This spring contact serves positions 1, 3, 5 and 7 of an RJ45 jack: 2,000,000 a year. It carries 0.75 A and must press on the plug's blade with about 1 N through 750 matings.

Coordinates are y from the port's face and z from the nose's underside. The blades' tops come in at z = 9.6 to 9.85 and stop short of y = 7.7. The tail is soldered in a board at y = 10.2 to 11.0, in a hole of 0.75 at z = 11.3. An insulator grips the tail between y = 7.7 and 9.3, in a hole 0.5 wide and 0.32 high, entered from the front. The free end rests in a slot 0.6 wide, on a seat at z = 8.4, y = 8.6, with a ramp up to it from z = 7.9 at y = 7.7. The insulator's ceiling is at z = 14.1. Keep 0.5 from earthed metal, which stands at y = 1.0 and slopes from there at z = 11.5 to y 1.6, z 10.75. Neighbours follow at 1.02.

A soft spring in so short a port has to fold back over the plug. I stamp it from phosphor bronze strip, 0.35 thick, plated with nickel and gold for the matings.

From the tail the strip climbs forward, turns down near the face and runs back at 22 degrees to its seat, so a plug lifts it and wipes it. The program draws it seated: it must be stamped with this last run 3.5 degrees steeper, at 25.5, so that it already presses on the seat before a plug comes. The bends have an inside radius of 1.05, three times the thickness. The front bend stays about 0.55 from the earthed metal.

The strip is 0.65 wide from the insulator round the front bend, where it bends most, and 0.5 elsewhere; that leaves 0.37 to a neighbour of the same width. With the preload on the seat I expect 1.0 to 1.4 N, to be tested. Some 20 mm of strip has about 13 milliohms, or 7 mW at 0.75 A.

The tail is 0.03 thicker than its hole, has barbs of 0.05 a side against backing out, and ends in a point that finds the board's hole.

CAD program (FreeCAD, mm):

```python
"""Low contact, drawn as it rests on its seat; it is stamped with its last run 3.5 degrees steeper."""

from math import radians, tan

import FreeCAD as App
import Part
from FreeCAD import Vector

CATCH_Y = 1.6
PLUG_DEPTH = 6.1
PLUG_STOP = CATCH_Y + PLUG_DEPTH
BOARD_Y, BOARD_T = 10.2, 0.8  # clear of a plug's longest nose
TAIL_OUT = 0.5
TAIL_POINT = 0.3
POINT_L = 0.4
BOARD_BACK = BOARD_Y + BOARD_T
CONTACT_T, CONTACT_W, CONTACT_R, CONTACT_ANGLE = 0.35, 0.5, 1.05, 22
KNEE_Y = 1.75
KNEE_Z = 11.35
LOW_Z = 11.3
LOW_BACK = [(7.2, LOW_Z), (2.7, 14.3), (1.25, 11.55)]  # corners from tail to knee; the neighbours' tails stand 1.9 higher, against crosstalk
SPRING_W, NECK_Y = 0.65, 3.6  # wider above the plug, where the strip bends most
SPUR_Y = 8.4
SPUR_L = 0.6
SPUR_H = 0.05
COMB_T = 0.9
TIP_Y = PLUG_STOP + COMB_T


def contact_z(y):
    return KNEE_Z - (y - KNEE_Y) * tan(radians(CONTACT_ANGLE))


def contact_path(back, start=BOARD_BACK + TAIL_OUT, end=TIP_Y):
    return [(start, back[0][1]), *back, (end, contact_z(end))]


def both_sides(half):
    """An outline, from the points of its right half."""
    return [*half, *[(-x, y) for x, y in reversed(half)]]


def left_side(path, radius, gap):
    """Lines and bends that run along the left of a path."""
    corners = [Vector(0, *p) for p in path]
    ways = [(b - a).normalize() for a, b in zip(corners, corners[1:])]
    gaps = [Vector(0, -w.z, w.y) * gap for w in ways]
    edges = []
    start = corners[0] + gaps[0]
    for i, corner in enumerate(corners[1:-1]):
        turn = ways[i].getAngle(ways[i + 1])
        setback = radius * tan(turn / 2)
        a = corner - ways[i] * setback + gaps[i]
        b = corner + ways[i + 1] * setback + gaps[i + 1]
        rise = (b - a).Length / 2 * tan(turn / 4)
        middle = (a + b) * 0.5 + (ways[i] - ways[i + 1]).normalize() * rise
        edges += [Part.makeLine(start, a), Part.Arc(a, middle, b).toShape()]
        start = b
    edges.append(Part.makeLine(start, corners[-1] + gaps[-1]))
    return edges


def strip(path, thickness, radius, width):
    """Spring strip, bent along its middle line."""
    left, right = [left_side(p, radius + thickness / 2, thickness / 2) for p in (path, path[::-1])]
    tip, tail = [
        Part.makeLine(a[-1].Vertexes[-1].Point, b[0].Vertexes[0].Point)
        for a, b in ((left, right), (right, left))
    ]
    outline = Part.Wire([*left, tip, *right, tail])
    return Part.Face(outline).translated(Vector(-width / 2, 0, 0)).extrude(Vector(width, 0, 0))


def plate(outline, z, thickness):
    """Flat plate, with z at the middle of its thickness."""
    corners = [Vector(x, y, z - thickness / 2) for x, y in outline]
    return Part.Face(Part.makePolygon(corners + corners[:1])).extrude(Vector(0, 0, thickness))


back = LOW_BACK

(end, tail_z), *_ = contact_path(back)
contact = strip(contact_path(back, end - POINT_L), CONTACT_T, CONTACT_R, CONTACT_W)
spring = strip(contact_path(back, PLUG_STOP, NECK_Y), CONTACT_T, CONTACT_R, SPRING_W)

# Pointed tail, and barbs that bite into the insulator
point = plate(both_sides([(CONTACT_W / 2, end - POINT_L), (TAIL_POINT / 2, end)]), tail_z, CONTACT_T)
barbs = plate(
    both_sides([(CONTACT_W / 2 + SPUR_H, SPUR_Y), (CONTACT_W / 2, SPUR_Y + SPUR_L)]), tail_z, CONTACT_T
)

result = contact.fuse(spring).removeSplitter().fuse(point).fuse(barbs).removeSplitter()
Part.show(result)
```
